Someone will pull the trap along the table by its lead. This piece holds the lead inside the housing, so that the soldered joints feel none of the 30 N we allow for.

The lead is a round two-core PVC cable, 3.5 mm across. It runs over a narrow saddle, midway between two plastic bosses. Take the bosses' top faces as datum: the saddle's crest is 2.8 mm below. The bosses are 6.2 mm across with centres 11 mm apart, and have pilot holes 9.1 mm deep for 2.9 × 9.5 mm tapping screws, whose heads are 5.5 mm across. The screws need at least 6 mm of thread. There is free room of 10 mm above the bosses and 4 mm at their sides. Dry, indoors; assembled by hand, 200,000 a year.

A plain flat bar across both bosses is enough. When the screws seat it on the boss tops, the gap to the saddle is 2.8 mm, so the 3.5 mm lead is squeezed by 0.7 mm. The bosses set that squeeze, not the worker's screwdriver. Whether it holds 30 N is for a pull test.

The bar is 2.5 mm thick, which leaves 9.5 − 2.5 = 7 mm of thread in each boss. It is 7.2 mm wide and 18.2 mm long with round ends, so each screw head has material all round it. Holes of 3.4 mm pass the screws freely.

It is the same on both faces and from end to end, so it cannot be put in wrongly. ABS is stiff enough for so short a span. At this volume a mould with many cavities makes it cheaply, gated at one side so that both faces stay flat.

The part in OpenSCAD (millimetres):

```openscad
// Cable clamp.

$fn = 96;

CLEAR_D = 3.4;
BOSS_D = 6.2;
CLAMP_PITCH = 11;
CLAMP_T = 2.5;

module at_screws() {
    for (y = [-CLAMP_PITCH / 2, CLAMP_PITCH / 2])
        translate([0, y]) children();
}

linear_extrude(CLAMP_T)
    difference() {
        hull() at_screws() circle(d = BOSS_D + 1);
        at_screws() circle(d = CLEAR_D);
    }
```
